Fence for the edge of an engraving table: thin plates are pushed against it so that they lie square. Heights are from the table's top face.

The table's edge is 15 mm thick and has two M4 threads, 106 mm apart, 4.5 mm below the top. The screws are M4 x 6 with 7 mm heads. The fence has to stand 3 mm above the table, low enough for the cutter's head to pass over, and be straight over at least 100 mm. The work may press outward against it with 20 N, midway between the screws, and it should give less than 0.1 mm.

Outward there is 19.5 mm of room before the fence leaves the machine at the end of the table's travel, and downward there is 16 mm. Hands brush past it all day. Each machine gets two, so 600 a year.

A flat strip would reach the height but not the stiffness. At 1.21 x 15 mm, held 106 mm apart, 20 N bows it by about 1.1 mm. Bending a 19 mm foot outward puts metal in the direction of the push, and the bow falls to a few thousandths. The push acts about 13 mm above the foot, though, so the angle also twists, which adds about 0.06 mm. That takes most of the 0.1 mm, so the total is to be tested. So it is an angle, laser-cut from 1.21 mm steel, bent once, tumbled and zinc plated.

The upright is 15 mm high with its holes at mid-height. With the threads 4.5 mm below the top, its edge stands 7.5 − 4.5 = 3 mm proud, and the foot ends 12 mm below the table's top. The strip is 120 mm long and has 4.5 mm holes.

The foot's outer corners are rounded to 10 mm because they stick out where hands pass. The upright's corners get 2 mm, so that the straight edge stays long. Laser-cut edges are square and can cut a hand, so the strips are tumbled before plating until every edge is broken by about 0.2 mm. That leaves 2.8 mm of the fence's 3 mm flat for the work to lie against.

CAD program (FreeCAD, mm):

```python
"""Angle strip. x = 0 is the face against the table's edge, and x runs outward; z = 0 is the foot's underside, 12 below the table's top."""

import FreeCAD as App
import Part
from FreeCAD import Vector
import math

SHEET = 1.21
BEND_R = 1.5
CLEAR = {3: 3.4, 4: 4.5, 5: 5.5}
BOTH = (-1, 1)
ANGLE_L, ANGLE_BASE, ANGLE_H, ANGLE_HOLE_Y, ANGLE_CORNER_R = 120, 19, 15, 53, 10


def folded(y):
    """The section of the bent sheet, in the plane at y."""
    c = BEND_R + SHEET  # the bend's centre, in x and z

    def line(a, b):
        return Part.makeLine(Vector(a[0], y, a[1]), Vector(b[0], y, b[1]))

    def bend(radius):
        m = c - radius * math.sqrt(0.5)
        return Part.Arc(Vector(c - radius, y, c), Vector(m, y, m), Vector(c, y, c - radius)).toShape()

    return Part.Face(Part.Wire([
        line((0, ANGLE_H), (0, c)),
        bend(BEND_R + SHEET),
        line((c, 0), (ANGLE_BASE, 0)),
        line((ANGLE_BASE, 0), (ANGLE_BASE, SHEET)),
        line((ANGLE_BASE, SHEET), (c, SHEET)),
        bend(BEND_R).reversed(),
        line((SHEET, c), (SHEET, ANGLE_H)),
        line((SHEET, ANGLE_H), (0, ANGLE_H)),
    ]))


# Tumbled before plating until every edge is broken by about 0.2; the break isn't drawn.
angle = folded(-ANGLE_L / 2).extrude(Vector(0, ANGLE_L, 0))

# The short edges at the foot's tip and at the top
foot = [e for e in angle.Edges
        if abs(e.CenterOfMass.x - ANGLE_BASE) < 1e-4 and abs(e.Length - SHEET) < 1e-4]
angle = angle.makeFillet(ANGLE_CORNER_R, foot)
top = [e for e in angle.Edges
       if abs(e.CenterOfMass.z - ANGLE_H) < 1e-4 and abs(e.Length - SHEET) < 1e-4]
angle = angle.makeFillet(2, top)

for s in BOTH:
    angle = angle.cut(Part.makeCylinder(CLEAR[4] / 2, SHEET + 2,
                                        Vector(-1, s * ANGLE_HOLE_Y, ANGLE_H / 2), Vector(1, 0, 0)))

result = angle
Part.show(result)
```
